This case closes the gear side of a hand hoist and carries the outer bearings of two idler shafts. Take the side plate's outer face and the main shaft's axis as datum. The plate is 94 x 128 mm with its corners cut off by 28 mm, and the eight corners that this leaves are rounded to 12 mm. The two bearing bushes, 16 mm outside with a 22 x 3 mm flange, sit at 31.5 mm above and below the axis, their flanges against the inside of the case 36.5 mm from the plate. Three gears of 47.1 mm diameter turn inside, on the axis and on both bushes, up to 33 mm from the plate. Four M6 bolts stand at ±39 and ±32 mm, each with a 7.9 mm spigot that rises 1.3 mm above the plate, and take 12 mm washers. At the proof load each bush pushes sideways with about 1.3 kN, the two in opposite directions. The gears are greased and the hoist works outdoors; 20,000 cases are needed a year.

The bushes must stay in line with bearings in the plate, so the case has to be located as well as bolted. Its four 8 mm holes fit the bolts' spigots, and they are finished in the same jig as the two 16 mm bush seats.

At this volume a drawn cover of 2 mm DC01 sheet suits. The shape is a slot 58 mm wide and 117 mm long, which leaves more than 1 mm between the outer gears and the end walls. It stands 38.5 mm high, deep enough to need two draws. The outside radius is 7 mm at the top. At the foot it is 3 mm, only 1.5 times the sheet and too tight to draw over, so the draws run over about 8 mm and a restrike then sets the 3 mm. The bolts' washers still lie flat beside the foot radius.

The flange follows the plate's outline. All holes are made after drawing, because the sheet moves in the die. Powder coating keeps the weather off. The four spigot holes and the two bush seats are plugged for it, because a coat of 0.06 to 0.1 mm a side would take up the spigots' 0.1 mm of play.

The part in FreeCAD (millimetres):

```python
"""Gear case."""

import FreeCAD as App
import Part
from FreeCAD import Vector

PLATE_W, PLATE_H, PLATE_CUT, PLATE_T = 94, 128, 28, 5
GAP_Z = 16
PLATE_Z = GAP_Z + PLATE_T
SHEET = 2  # thickness of the case's sheet
STAYS = [(39, 32), (-39, 32), (-39, -32), (39, -32)]
SPIGOT_D = 8
CASE_W, CASE_Z = 58, 59.5
MODULE = 1.5
PINION_TEETH = 12
WHEEL_TEETH = 30
CENTRES = MODULE * (PINION_TEETH + WHEEL_TEETH) / 2
CASE_BUSH_D = 16

IDLERS = [(0, CENTRES), (0, -CENTRES)]


def dome(width, height, top_r, foot_r):
    """One face of a drawn cover, as a solid that stands on a thick slab below z = 0."""
    slab = Part.makeBox(
        2 * PLATE_W, 1.6 * PLATE_H, 20, Vector(-PLATE_W, -0.8 * PLATE_H, -20)
    )
    r = width / 2
    y = CENTRES - 2
    outline = Part.Wire([
        Part.LineSegment(Vector(r, -y, 0), Vector(r, y, 0)).toShape(),
        Part.Arc(Vector(r, y, 0), Vector(0, y + r, 0), Vector(-r, y, 0)).toShape(),
        Part.LineSegment(Vector(-r, y, 0), Vector(-r, -y, 0)).toShape(),
        Part.Arc(Vector(-r, -y, 0), Vector(0, -y - r, 0), Vector(r, -y, 0)).toShape(),
    ])
    slot = Part.Face(outline).extrude(Vector(0, 0, height))
    body = slab.fuse(slot)
    body = body.makeFillet(
        top_r, [e for e in body.Edges if e.BoundBox.ZMin > height - 1]
    )
    foot = App.BoundBox(
        -PLATE_W / 2, -PLATE_H / 2, -1, PLATE_W / 2, PLATE_H / 2, 1
    )
    return body.makeFillet(
        foot_r, [e for e in body.Edges if foot.isInside(e.CenterOfMass)]
    )


def upright_edges(shape):
    return [e for e in shape.Edges if e.BoundBox.ZLength > 1]


def holes(points, diameter):
    return [
        Part.makeCylinder(diameter / 2, CASE_Z, Vector(x, y, -1)) for x, y in points
    ]


height = CASE_Z - PLATE_Z - SHEET
outside = dome(CASE_W, height, 5 + SHEET, 3).translated(Vector(0, 0, SHEET))
inside = dome(CASE_W - 2 * SHEET, height, 5, 3 + SHEET)

plate_outline = Part.makeBox(
    PLATE_W, PLATE_H, 61, Vector(-PLATE_W / 2, -PLATE_H / 2, -1)
)
plate_outline = plate_outline.makeChamfer(PLATE_CUT, upright_edges(plate_outline))
plate_outline = plate_outline.makeFillet(12, upright_edges(plate_outline))

bush_holes = holes(IDLERS, CASE_BUSH_D)
stay_holes = holes(STAYS, SPIGOT_D)

result = outside.cut(inside).common(plate_outline).cut(bush_holes + stay_holes)
Part.show(result)
```
